This is the middle layer of a micro servo's case; it carries the motor, sensor and gears. Datum: centre of its lower face, x toward the motor, z up, in mm.

- Covers meet it at z = 0 and 9.2; outline 21.4 x 11.6, R1.
- Motor: 6 diameter, x = 6.35, front face at z = 8.0, 12 long, enters from below; its 2.2 nose and pinion pass upward.
- Potentiometer: 9.2 x 3, x = -4.9, top face at z = 7.35; above it a 3 x 1 bush and, 3.2 toward the motor, a 1 x 1 peg.
- Gear pin: 1.0, x = 0.85, foot at z = 6.7, fixed here, top end held in the upper cover; 7 N sideways at this seat.
- First wheel: 9.72 diameter on the pin, underside z = 8.6.
- Second wheel: 9.70, x = -4.9, underside z = 9.6, needs support outside radius 2.4.
- Board: top at z = 0.8, x from -9.5 to 3.1, 9.2 wide, with R1.5 notches centred on the screw and the peg at x = -9.3.
- Screws, 1.0: (9.3, -4.4), (-9.3, 4.4). Locating pegs, 1.0 x 1.5: the other corners, both seams.

200,000 a year.

Parts arrive from both sides, so I put a 1.05 mm deck across the case and locate everything on it. At 200,000 a year it is an ABS moulding, with half a degree of draft and a core from each side.

The motor stops on a ledge in the deck. A half-ring cradle, which hangs 4.95 mm below the deck and is tied to both side walls, holds it upright. The gear pin needs a longer grip than the deck gives, so a 2.8 mm boss hangs below and makes the seat about 1.85 mm long, with a closed floor.

A small pad carries the first gear. The second wheel sits higher, so a saddle rises 1.15 mm from the deck. It spans only 220 degrees, which leaves the first wheel free to pass beneath. The side walls are hollowed to 9.95 mm beside the first wheel.

Ribs from the deck stop 0.15 mm above the board. The upper pegs are moulded on; the lower seats are 0.02 mm tight.

The part in build123d (millimetres):

```python
"""Middle case.

The solid's origin is the centre of its lower face. The seams, DECK, DECK_TOP, CRADLE_END and the names
that end in _Z are heights above the servo's base, which lies 5.2 below that face.
"""

import math
from build123d import *

CASE_L, CASE_W, CORNER_R = 21.4, 11.6, 1
WALL = 1.05
DRAFT = 0.5  # degrees
LOWER_SEAM = 5.2
UPPER_SEAM = 14.4
INSIDE_R = 0.3  # inside corners
POST_R = 1.4
POST_X, POST_Y = CASE_L / 2 - POST_R, CASE_W / 2 - POST_R
SCREW_POSTS = [(POST_X, -POST_Y), (-POST_X, POST_Y)]
PEG_POSTS = [(-POST_X, -POST_Y), (POST_X, POST_Y)]
POST_HOLE_D = 1.1  # at its waist
PEG_D, PEG_H, PEG_SEAT_H, PEG_PRESS = 1, 1.5, 1.7, 0.02  # two pressed pegs locate each case piece in the one above
DECK_TOP = UPPER_SEAM - 0.8  # the gear deck is sunk, which leaves room for wide teeth
DECK = DECK_TOP - WALL
RIB_T, RIB_H, RIB_X, POST_RIB_L = 0.9, 0.7, 1.5, 2.1  # ribs that hold the board
CRADLE_END = 7.6  # lower end of the motor's cradle
WHEEL_ROOM_D, WHEEL_ROOM_H = 9.95, 1.8  # hollow in the side walls beside the first wheel; it runs out through the top face
LEAD_IN, SEAT_LEAD_IN = 0.15, 0.3  # chamfers at fine bores and at seats
OUTPUT_X = -4.9
PIN_X = OUTPUT_X + 5.75
MOTOR_X = PIN_X + 5.5
END_PLAY = 0.05  # at each of a stack's three thrust faces: it floats by 0.15
WHEEL_GAP = 0.3
THRUST_D, THRUST_H = 2.2, 0.15  # pad on the deck under the first gear
SADDLE_R, SADDLE_ANGLE = 2.5, 220  # carries the second gear outside its gates, and with it a push on the horn
FIRST_FACE = 0.7
FIRST_Z = DECK_TOP + THRUST_H + END_PLAY
SECOND_Z = FIRST_Z + FIRST_FACE + WHEEL_GAP
PIN_D = 1
PIN_L = 9.8
PIN_Z = 11.9
PIN_BOSS_D = 2.8
PIN_PRESS = 0.01
MOTOR_D = 6
MOTOR_Z = DECK_TOP - 0.4  # its front face bears on a ledge in the deck
PINION_HOLE_D = 4.4  # the pinion passes through the deck
SEAT_PLAY, GLUE_GAP = 0.02, 0.06  # across the seats that locate motor and potentiometer, and round the potentiometer's body
POT_D, POT_H = 9.2, 3
POT_BUSH_D = 3
POT_PEG_D, POT_PEG_R = 1, 3.2  # keys the body into the deck
POT_SEAT_H, POT_SEAT_ANGLE = 2.4, 80
BOARD_T = 0.8
BOARD_PLAY = 0.15
UP = (Align.CENTER, Align.CENTER, Align.MIN)
DOWN = (Align.CENTER, Align.CENTER, Align.MAX)


def polar(radius, angle):
    return radius * math.cos(math.radians(angle)), radius * math.sin(math.radians(angle))


def lean(depth):
    """How far a drafted face leans over a depth."""
    return depth * math.tan(math.radians(DRAFT))


def level(z, x=0):
    return Plane((x, 0, z))


def drafted(outline, depth, edge_r=0):
    """A drafted extrusion; edge_r rounds the edges of its far face."""
    with BuildPart() as feature:
        extrude(outline, depth, taper=DRAFT)
        if edge_r:
            fillet(feature.edges().group_by(Axis.Z)[-1], edge_r)
    return feature.part


def hung(feature, z):
    """The feature, hanging down from the height z."""
    return feature.moved(Location((0, 0, z), (180, 0, 0)))


def mouth(d, size):
    """The lead-in of a bore that opens downward."""
    with BuildPart() as cone:
        Cone(d / 2 + size, d / 2 - size, 2 * size, align=UP)
    return cone.part


def sector(inner_r, outer_r, middle, angle, plane):
    """A piece of a ring that spans an angle about the direction middle."""
    with BuildSketch(plane) as ring:
        Circle(outer_r)
        Circle(inner_r, mode=Mode.SUBTRACT)
        Polygon((0, 0), *(polar(2 * outer_r, middle + k * angle / 4) for k in range(-2, 3)), align=None, mode=Mode.INTERSECT)
    return ring.sketch


def case_outline():
    with BuildSketch() as outline:
        RectangleRounded(CASE_L, CASE_W, CORNER_R)
    return outline.sketch


def room(depth, wall=WALL):
    """The inside of a case piece, between its four corner posts, with rounded corners."""
    with BuildPart() as hollow:
        with BuildSketch():
            Rectangle(CASE_L - 2 * wall, CASE_W - 2 * wall)
            with Locations(*SCREW_POSTS, *PEG_POSTS):
                Circle(POST_R, mode=Mode.SUBTRACT)
        extrude(amount=depth, taper=DRAFT)
        fillet(hollow.edges().filter_by_position(Axis.Z, depth / 4, depth + 1), INSIDE_R)
    return hollow.part


def board_ribs(z):
    """Four ribs on the side walls, over the board's rim; those at the lead end lean on the corner posts."""
    with BuildSketch(level(z)) as ribs:
        with GridLocations(0, CASE_W - 2 * WALL, 1, 2):
            with Locations((RIB_X, 0)):
                Rectangle(RIB_T, 2 * RIB_H)
            with Locations((-POST_X, 0)):
                Rectangle(POST_RIB_L, 2 * RIB_H, align=(Align.MIN, Align.CENTER))
    return ribs.sketch


def cradle_outline():
    """Holds the motor: a half ring that is tied to both side walls, and a pad on the end wall."""
    with BuildSketch() as cradle:
        with Locations((MOTOR_X, 0)):
            Circle(MOTOR_D / 2 + WALL)
            Rectangle(CASE_W, CASE_W, align=(Align.MIN, Align.CENTER), mode=Mode.SUBTRACT)
            Rectangle(RIB_T, CASE_W - WALL)
        with Locations((CASE_L / 2 - WALL, 0)):
            Rectangle(2 * RIB_H, 2 * RIB_T)
    return cradle.sketch


def peg():
    """A straight locating peg with a tapered tip."""
    with BuildPart() as part:
        Cylinder(PEG_D / 2, PEG_H - SEAT_LEAD_IN, align=UP)
        with Locations((0, 0, PEG_H)):
            Cone(PEG_D / 2, PEG_D / 2 - LEAD_IN, SEAT_LEAD_IN, align=DOWN)
    return part.part


def peg_seat(depth):
    """A straight seat that grips a peg; beyond it a drafted hole cores out the post."""
    r = (PEG_D - PEG_PRESS) / 2
    with BuildPart() as hole:
        Cylinder(r, PEG_SEAT_H, align=UP)
        add(mouth(2 * r, LEAD_IN))
        with Locations((0, 0, PEG_SEAT_H)):
            Cone(r, r - lean(depth - PEG_SEAT_H), depth - PEG_SEAT_H, align=UP)
    return hole.part


def post_hole(depth):
    """A drafted hole in a corner post, widest at its lower end."""
    with BuildPart() as hole:
        Cone(POST_HOLE_D / 2 + lean(depth), POST_HOLE_D / 2, depth, align=UP)
    return hole.part


height, deck, deck_top = UPPER_SEAM - LOWER_SEAM, DECK - LOWER_SEAM, DECK_TOP - LOWER_SEAM
cradle, pin = CRADLE_END - LOWER_SEAM, PIN_Z - LOWER_SEAM
motor_seat_d, motor_seat_h, bush_seat_d = MOTOR_D + SEAT_PLAY, MOTOR_Z - CRADLE_END, POT_BUSH_D + SEAT_PLAY
with BuildPart() as case:
    add(drafted(case_outline(), height))
    add(room(deck), mode=Mode.SUBTRACT)
    add(hung(room(height - deck_top, WALL + lean(height)), height), mode=Mode.SUBTRACT)
    with Locations((PIN_X, 0, deck_top)):
        Cylinder(WHEEL_ROOM_D / 2, WHEEL_ROOM_H, align=UP, mode=Mode.SUBTRACT)
    add(hung(drafted(board_ribs(0), deck - BOARD_T - BOARD_PLAY), deck))
    add(hung(drafted(cradle_outline(), deck - cradle), deck))
    extrude(sector(POT_D / 2 - WALL, POT_D / 2 + WALL, 0, POT_SEAT_ANGLE, level(deck, OUTPUT_X)), -POT_SEAT_H)  # potentiometer seat
    extrude(sector(SADDLE_R, SADDLE_R + WALL, 180, SADDLE_ANGLE, level(deck_top, OUTPUT_X)), SECOND_Z - END_PLAY - DECK_TOP)
    with BuildSketch(level(deck, PIN_X)):  # boss of the gear pin, webbed to the cradle
        Circle(PIN_BOSS_D / 2)
        Rectangle(MOTOR_X - PIN_X, RIB_T, align=(Align.MIN, Align.CENTER))
    extrude(amount=pin - WALL - deck)
    with Locations((PIN_X, 0, deck_top)):
        Cylinder(THRUST_D / 2, THRUST_H, align=UP)
        add(hung(mouth(PIN_D, LEAD_IN), THRUST_H), mode=Mode.SUBTRACT)
    with Locations((PIN_X, 0, pin)):
        Cylinder((PIN_D - PIN_PRESS) / 2, PIN_L, align=UP, mode=Mode.SUBTRACT)
    with Locations((MOTOR_X, 0, cradle)):
        Cone(motor_seat_d / 2 + lean(motor_seat_h), motor_seat_d / 2, motor_seat_h, align=UP, mode=Mode.SUBTRACT)
        add(mouth(motor_seat_d, SEAT_LEAD_IN), mode=Mode.SUBTRACT)
        Cylinder(PINION_HOLE_D / 2, height, align=UP, mode=Mode.SUBTRACT)
    with Locations((OUTPUT_X, 0, deck)):
        Cylinder((POT_D + GLUE_GAP) / 2, POT_H, align=DOWN, mode=Mode.SUBTRACT)
        Cylinder(bush_seat_d / 2, WALL, align=UP, mode=Mode.SUBTRACT)
        add(mouth(bush_seat_d, SEAT_LEAD_IN), mode=Mode.SUBTRACT)
        with Locations((POT_PEG_R, 0)):
            Cylinder((POT_PEG_D + SEAT_PLAY) / 2, WALL, align=UP, mode=Mode.SUBTRACT)
            add(mouth(POT_PEG_D, LEAD_IN), mode=Mode.SUBTRACT)
    with Locations(*SCREW_POSTS):  # drafted from both ends
        add(post_hole(height / 2), mode=Mode.SUBTRACT)
        add(hung(post_hole(height / 2), height), mode=Mode.SUBTRACT)
    with Locations(*PEG_POSTS):
        add(peg_seat(deck), mode=Mode.SUBTRACT)
        with Locations((0, 0, height)):
            add(peg())

result = case.part
```
